This end piece closes the front of a 60 mm square stepper motor, carries its front bearing and bolts it to a machine. From the stator's end face, the machine's bracket lies 11 mm forward, with a 36 mm centring bore 2 mm deep and four M4 screws on a 50 mm square; the 22 mm bearing's front face lies 7.8 mm forward, and the insulated coil ends reach 5.2 mm between radii 18.7 and 27.9 mm, their inner edge leaning out to 19.1 mm at the top. The stator offers a 36 H6 bore for centring, 10 mm corner hollows and four M3 tie screws at (16, 27) mm and every 90°, with heads 5.6 mm wide and 2.4 mm high. An 8 mm shaft turns through the piece, with a rotor air gap of only 0.075 mm; the rotor's toothed cores begin 2 mm behind the stator's end face. It carries 112 N across, 34 N forward, 3 N m and 20 W of heat; 40,000 are needed a year.

Heat, a precise bearing seat and 40,000 pieces a year point to die-cast aluminium A380, machined only where it mates and at its holes. The 36.03 mm register and the 22 mm seat are turned in one chucking, because any offset between them comes straight off the 0.075 mm air gap.

The flange is 7 mm thick. Behind it the neck follows the stator's corner hollows, which leaves the M4 heads free. Recesses 2.8 mm deep sink the tie-screw heads 0.4 mm below the mounting face. A ring-shaped room 6.5 mm deep clears the coil ends by 1.3 mm.

A groove cores out the hub and leaves about 2.2 mm round the bearing at its mouth, so no thick lump has to freeze in the die. Inside walls have 3° of draft, outside walls 1°. The pilot stands 1.6 mm high, with a shallow relief at its root so that the bracket seats flat. The shaft passes an 11 mm hole.

The part in CadQuery (millimetres):

```python
"""Front bell."""

import math
import cadquery as cq

FRAME, FLANGE_T, FLANGE_R = 60, 7, 4
MOUNT_PITCH, MOUNT_D = 50, 5.1
PILOT_D, PILOT_H = 36, 1.6
UNDERCUT_W, UNDERCUT_H = 1, 0.2  # relief round the pilot's root
SHAFT_HOLE_D = 11
FRONT_L = 11
HOLLOW, EAR_R, HOLLOW_R = 10, 3.5, 6  # corner hollows that clear the mounting screws
TIE_AT = (16, 27)
TIE_HOLE_D = 3.4
RECESS_W, RECESS_H = 7, 2.8  # the screw heads stay 0.4 under the mounting face
CHAMFER = 0.3
DRAFT_OUT, DRAFT_IN, STOCK, CAST_R, EDGE_R = 1, 3, 0.4, 0.8, 0.5
REGISTER_D, REGISTER_H = 36.03, 1.5  # a light press in the stator's bore, which centres the bell without play
HUB_R, HUB_STEP = 18.3, 0.3
ROOM_R = 28.4
FRONT_ROOM_H = 6.5
GROOVE_RS, GROOVE_H = (13.2, 16.3), 7  # cores out the hub
SEAT_H = 7.8
RELIEF_D = 17.6
FRONT_RELIEF_H = 9.4
BEARING_D = 22


def slope(degrees):
    return math.tan(math.radians(degrees))


def turned(point, degrees):
    c, s = math.cos(math.radians(degrees)), math.sin(math.radians(degrees))
    return point[0] * c - point[1] * s, point[0] * s + point[1] * c


FRONT_TIES = [turned(TIE_AT, 90 * k) for k in range(4)]  # a pinwheel, one beside each mounting hole


def body_outline():
    """The square with four hollowed corners."""
    inner = FRAME / 2 - HOLLOW + 1
    return (
        cq.Sketch()
        .rect(FRAME, FRAME - 2 * HOLLOW)
        .rect(FRAME - 2 * HOLLOW, FRAME)
        .clean()
        .vertices(">X or <X or >Y or <Y")
        .fillet(EAR_R)
        .reset()
        .vertices(cq.selectors.BoxSelector((-inner, -inner, -1), (inner, inner, 1)))
        .fillet(HOLLOW_R)
        .reset()
    )


def turning(points):
    """A profile of (r, z) corners revolved about z."""
    return cq.Workplane("XZ").polyline(points).close().revolve(360, (0, 0, 0), (0, 1, 0))


def core(points):
    """A turned core with its floor edges rounded."""
    return turning(points).faces(">Z").edges().fillet(CAST_R)


def bell_inside(casting, room_h, relief_h):
    """Cores out the coil room round the hub, the hub's groove and the bearing's relief."""
    tip, lean = -REGISTER_H - STOCK, slope(DRAFT_IN)
    room = core([(HUB_R, tip), (ROOM_R - tip * lean, tip), (ROOM_R - room_h * lean, room_h), (HUB_R + (room_h - tip) * lean, room_h)])
    rise = (GROOVE_H - tip) * lean
    groove = core([(GROOVE_RS[0], tip), (GROOVE_RS[1], tip), (GROOVE_RS[1] - rise, GROOVE_H), (GROOVE_RS[0] + rise, GROOVE_H)])
    shelf = SEAT_H - STOCK
    relief = core([(0, shelf), (RELIEF_D / 2, shelf), (RELIEF_D / 2 - (relief_h - shelf) * lean, relief_h), (0, relief_h)])
    return casting.cut(room).cut(groove).cut(relief)


def inside_cuts():
    """What one chucking turns off a bell's inside: stator face, register, hub face and the bearing seat for a 608."""
    r, seat, top = REGISTER_D / 2, BEARING_D / 2, -REGISTER_H
    return turning([(0, top - 1), (FRAME, top - 1), (FRAME, 0), (ROOM_R - 2, 0), (ROOM_R - 2, HUB_STEP), (r, HUB_STEP), (r, top + CHAMFER), (r - CHAMFER, top),
                    (seat + CHAMFER, top), (seat, top + CHAMFER), (seat, SEAT_H), (0, SEAT_H)])


front = cq.Workplane("XY", origin=(0, 0, FRONT_L))


def front_casting():
    length = FRONT_L + REGISTER_H + STOCK
    flange_sides = (
        cq.Workplane("XY", origin=(0, 0, FRONT_L))
        .placeSketch(cq.Sketch().rect(FRAME, FRAME).vertices().fillet(FLANGE_R).reset())
        .extrude(-length, taper=DRAFT_OUT)
    )
    # the neck
    neck = cq.Workplane("XY", origin=(0, 0, FRONT_L)).placeSketch(body_outline()).extrude(-length, taper=DRAFT_OUT)
    # the flange, blended into the neck and then trimmed to its sides
    flange = cq.Workplane("XY", origin=(0, 0, FRONT_L)).rect(FRAME + 10, FRAME + 10).extrude(-FLANGE_T)
    reach, under = FRAME / 2 + 1, FRONT_L - FLANGE_T
    root = cq.selectors.BoxSelector((-reach, -reach, under - 0.1), (reach, reach, under + 0.1), boundingbox=True)
    bell = neck.union(flange).edges(root).fillet(EDGE_R).intersect(flange_sides)

    recess = (
        cq.Workplane("XY", origin=(0, 0, FRONT_L))
        .center(TIE_AT[0], TIE_AT[1] + RECESS_W / 2)  # open to the edges
        .slot2D(2 * RECESS_W, RECESS_W, 90)
        .extrude(-RECESS_H, taper=DRAFT_IN)
    )
    for k in range(4):
        bell = bell.cut(recess.rotate((0, 0, 0), (0, 0, 1), 90 * k))
    return bell_inside(bell, FRONT_ROOM_H, FRONT_RELIEF_H)


result = (
    front_casting()
    .cut(inside_cuts())
    # pilot and shaft hole
    .copyWorkplane(front)
    .circle(PILOT_D / 2)
    .extrude(PILOT_H)
    .faces(">Z")
    .edges()
    .chamfer(CHAMFER)
    .faces(">Z")
    .workplane(origin=(0, 0, 0))
    .hole(SHAFT_HOLE_D)
    .copyWorkplane(front)
    .circle(PILOT_D / 2 + UNDERCUT_W)
    .circle(PILOT_D / 2)
    .cutBlind(-UNDERCUT_H)
    # mounting and tie holes
    .copyWorkplane(front)
    .rarray(MOUNT_PITCH, MOUNT_PITCH, 2, 2)
    .cskHole(MOUNT_D, MOUNT_D + 2 * CHAMFER, 90, depth=FLANGE_T + 1)
    .copyWorkplane(front)
    .pushPoints(FRONT_TIES)
    .hole(TIE_HOLE_D)
)
```
